The right drive wheel of a 30 g toy also works a link that makes the toy's back hump. Distances are outward from the gear case's flat side, in mm.

The axle is a 1.5 steel half shaft, knurled, ending at 2.7. The tyre is natural rubber: 14 outside, 10.6 bore, 2.3 wide, lying from 0.4 to 2.7, with an inner groove 11.5 across and 0.9 wide at mid-width. The link needs a stroke of 6.4 and runs from 3.1 outward. It turns on a headed steel pin with a 1.5 knurled shank, 2.4 long, whose shoulder must sit at 3.0. This pin is pressed in last, with the wheel already on the toy.

Wheel torque is 2.5 N mm running and 6 at stall, all of which may go into the link. Hard floors, indoors; 200,000 a year.

A stroke of 6.4 mm puts the crank pin 3.2 mm off the axle. With the crank square to the link, stall gives a pull of 6 / 3.2 = 1.9 N; near dead centre it can be higher.

The wheel is a dish with a 1.1 mm web, open toward the case. The tyre's seat is 11 mm across, so the rubber is stretched by 0.4 mm, and a ridge of 11.6 mm fits its groove and stops it walking off. The mould parts and is gated on that ridge, where the tyre hides both marks.

Both bores are 1.48 mm for the knurls. The crank boss is 3.2 mm across and joins hub and rim, so the pull doesn't bend the web alone. It ends at 3.0 mm, where the pin's shoulder sits, 0.1 mm short of the link. Its inner end stops 0.25 mm off the case. When the pin is pressed in, hub and boss come to rest on the case, which takes the force.

The part in CadQuery (millimetres):

```python
"""Crank wheel. z runs outward along the axle from the toy's middle; the gear case's flat side is at z = 7."""

import math
import cadquery as cq

WALL = 1.1
DRAFT = 1
THROW = 3.2
SHAFT_D = 1.5
KNURL_FIT = 0.02
SHAFT_BORE = SHAFT_D - KNURL_FIT
RIM_SEAT_D = 11
WHEEL_Y = (7.4, 9.7)
RIDGE = (0.3, 0.9)
LINK_Y = (10.1, 11.05)
JOURNAL_Y = (LINK_Y[0] - 0.1, LINK_Y[1] + 0.1)
CRANK_BOSS = (3.2, 7.25)
TUB_OUTER = 7


def tan(degrees):
    return math.tan(math.radians(degrees))


def about(middle, size):
    return middle - size / 2, middle + size / 2


def make_drive_wheel():
    inner, outer = WHEEL_Y
    floor = outer - WALL
    hub_end = TUB_OUTER + 0.15
    ridge = about((inner + outer) / 2, RIDGE[1])
    bore_r, hub_r, seat_r = SHAFT_BORE / 2, 3.6 / 2, RIM_SEAT_D / 2
    pocket_r = seat_r - WALL
    return (
        cq.Workplane("XZ")
        .polyline([
            (bore_r, hub_end),
            (hub_r - (floor - hub_end) * tan(2 * DRAFT), hub_end),
            (hub_r, floor),
            (pocket_r - (floor - inner) * tan(2 * DRAFT), floor),
            (pocket_r, inner),
            (seat_r, inner),
            (seat_r, ridge[0]),
            (seat_r + RIDGE[0], ridge[0]),
            (seat_r + RIDGE[0], ridge[1]),
            (seat_r, ridge[1]),
            (seat_r, outer),
            (bore_r, outer),
        ])
        .close()
        .revolve(360, (0, 0, 0), (0, 1, 0))
    )


crank = cq.Workplane("XY", origin=(THROW, 0, CRANK_BOSS[1]))
crank_length = JOURNAL_Y[0] - CRANK_BOSS[1]

wheel = (
    make_drive_wheel()
    .union(crank.circle(CRANK_BOSS[0] / 2).extrude(crank_length))  # the gear case backs it up while the pin is pressed in
    .cut(crank.circle(SHAFT_BORE / 2).extrude(crank_length))
)

result = wheel
```
